We need 240,000 a year of a small coupling that joins a quadcopter's propeller to its 2 mm steel rotor shaft and carries 10.6 mN m and 0.92 N of lift at 8,200 rpm. Taking z = 0 at the coupling's underside, 0.2 mm above a bush flange 5 mm across, the shaft's knurled end is 1.8 mm thick, rises to z 4.3 and has a groove 1.5 mm in diameter from z 2.6 to 3.4. The propeller's socket runs from z 5.1 to 9, is 4.34 mm across with two flats 3.34 mm apart at its mouth, narrows by 0.6° a side, and is held by a 1.4 mm screw from above that reaches down to z 5.1; the lower end turns in a well 7.8 mm wide.

Torque and lift must both cross from a thin shaft into plastic. A pressed-on hub would rely on friction, so I mould the nylon straight on to the shaft's end. The knurl takes the torque. Lift bears on the groove's shoulder, 0.78 mm² in area, at 0.92/0.78 = 1.2 MPa.

The lower part is a 5.2 mm collar, 5 mm high, which surrounds the whole shaft end and leaves room in the well. Its top stays 0.1 mm clear of the propeller, which seats on the end face above.

Above it, a drive end 4.2 mm across with flats 3.2 mm apart fills the socket with slight play. The flats' ends see about 10.6/2.7 = 3.9 N each. A 1.1 mm pilot runs from the top down to the shaft and gives the screw 3.9 mm of thread. About 1 mm of nylon stays between pilot and flats. A 0.25 mm chamfer leads the propeller on.

The part in CadQuery (millimetres):

```python
"""Propeller adapter."""

import math
import cadquery as cq

DRAFT = 0.6
FINE_PILOT_D = 1.1
SHAFT_Z, SHAFT_L = 13.2, 28.5
SHAFT_END_D = 1.8                       # the knurled end, on which the adapter is moulded
NECK_D, NECK_Z, NECK_L = 1.5, 40, 0.8   # a groove in that end, which carries the lift
BUSH_FLANGE_T = 0.6
TUBE_TOP_Z = 36.6
END_FLOAT = 0.2                 # at each bush; the flat's shoulder and the moulded-on adapter set it
ADAPTER_Z = TUBE_TOP_Z + BUSH_FLANGE_T + END_FLOAT
ADAPTER_D, ADAPTER_COLLAR_H, ADAPTER_H, SEAT_D, SEAT_FLATS = 5.2, 5, 9, 4.2, 3.2


def seat_plan(z, play=0):
    """The adapter's drive end: round, with two flats."""
    r, y = SEAT_D / 2 + play, SEAT_FLATS / 2 + play
    x = math.sqrt(r**2 - y**2)
    return (
        cq.Workplane("XY", origin=(0, 0, z))
        .moveTo(-x, -y)
        .lineTo(x, -y)
        .threePointArc((r, 0), (x, y))
        .lineTo(-x, y)
        .threePointArc((-r, 0), (-x, -y))
        .close()
    )


def shaft_profile():
    """The moulded-in end of the shaft with its neck, in (radius, z) from the adapter's foot."""
    top, end, point = SHAFT_Z + SHAFT_L - ADAPTER_Z, SHAFT_END_D / 2, 0.25
    neck, low = NECK_D / 2, NECK_Z - ADAPTER_Z
    return [(0, 0), (end, 0), (end, low), (neck, low), (neck, low + NECK_L), (end, low + NECK_L),
            (end, top - point), (end - point, top), (0, top)]


seat = (
    seat_plan(ADAPTER_COLLAR_H, 0.02)
    .extrude(ADAPTER_H - ADAPTER_COLLAR_H, taper=DRAFT)
    .faces(">Z").edges().chamfer(0.25)
)
shaft_end = cq.Workplane("XZ").polyline(shaft_profile()).close().revolve(360, (0, 0), (0, 1))

adapter = (
    cq.Workplane("XY")
    .circle(ADAPTER_D / 2)
    .extrude(ADAPTER_COLLAR_H, taper=DRAFT)
    .union(seat)
    .cut(shaft_end)
    .faces(">Z").workplane(origin=(0, 0, ADAPTER_H))
    .cskHole(FINE_PILOT_D, FINE_PILOT_D + 2 * 0.2, 90, depth=ADAPTER_H - (SHAFT_Z + SHAFT_L - ADAPTER_Z))
)

result = adapter
```
